The upper eye of a robot's suspension strut turns on a post that juts inward from a fixed bar. Held at one end only, the post would bend, so I want a stay between its free end and the chassis side plate.

Datum: the side plate's outer face, distances outward.
- Side plate: 10 mm aluminium with a reamed 16 mm through hole on the post's axis. The battery's side lies at −20 mm.
- Post: 12 mm across, its tip at 24.9 mm. The strut's eye, with its bushes, begins at 28 mm.
- The post is bored 8.4 mm right through, and the bar behind it has an M8 thread. That thread may be used from inside the box.

At full bump the strut pushes with 2,670 N across the axis at 34 mm; the bar's face is at 61 mm. Road splash. 400 a year.

By levers, the side plate's end takes 2,670 x 27 / 63.5 = 1,135 N. The stay carries it as a short beam, so it is a plain sleeve of quenched and tempered 42CrMo4, turned from bar and zinc-plated.

It is 15.9 mm across, to slide through the plate's 16 mm hole from inside, and 32.9 mm long. One end reaches 5 mm into the plate, where the aluminium sees 1,135 / (15.9 x 5) = 14 MPa. The other end has a socket 12 mm wide and 3 mm deep for the post's tip, with a chamfered mouth that finds it blind.

The socket's wall is the weakest section: 34.5 N m gives about 130 MPa.

An 8.4 mm bore lets one long M8 screw draw stay and post together against the bar. The screw's head sits partly in the plate's hole, clear of the battery.

The part in OpenSCAD (millimetres):

```openscad
// Strut stay. z = 0 is the bar's face, 61 mm outward of the brief's datum, and z runs inward, toward the side plate.

$fn = 96;
eps = 0.01;

BOX_Y = 100;
SIDE_T = 10;
SIDE_Y = BOX_Y - SIDE_T / 2;
STRUT_Y = 134;
STAY_D = 16;
BAR_Y = 161;
EYE_BORE = 12;
EYE_W = 10;
EYE_FLANGE_T = 1;
SPIGOT_L = 3;  // of the post's tip in the stay's socket
EYE_ROOM = EYE_W + 2 * EYE_FLANGE_T + 0.2;
POST_BORE = 8.4;
UPPER_EYE_Z = BAR_Y - STRUT_Y - EYE_ROOM / 2;
STAY_END = BAR_Y - SIDE_Y;
STAY_Z0 = UPPER_EYE_Z + EYE_ROOM;
STAY_EDGE = 0.3;


// The half section of the stay, as (radius, z), with its square outer edges chamfered.
module section() {
    r = (STAY_D - 0.1) / 2;
    bore_r = POST_BORE / 2;
    polygon([
        [bore_r, STAY_Z0],
        [r - STAY_EDGE, STAY_Z0],
        [r, STAY_Z0 + STAY_EDGE],
        [r, STAY_END - STAY_EDGE],
        [r - STAY_EDGE, STAY_END],
        [bore_r + STAY_EDGE, STAY_END],
        [bore_r, STAY_END - STAY_EDGE]
    ]);
}


// The countersunk socket for the post's tip.
module stay_socket() {
    countersink_r = EYE_BORE / 2 + STAY_EDGE;
    translate([0, 0, STAY_Z0 - eps]) {
        cylinder(d = EYE_BORE, h = SPIGOT_L + eps);
        cylinder(r1 = countersink_r + eps, r2 = 0, h = countersink_r + eps);
    }
}


difference() {
    rotate_extrude() section();
    stay_socket();
}
```
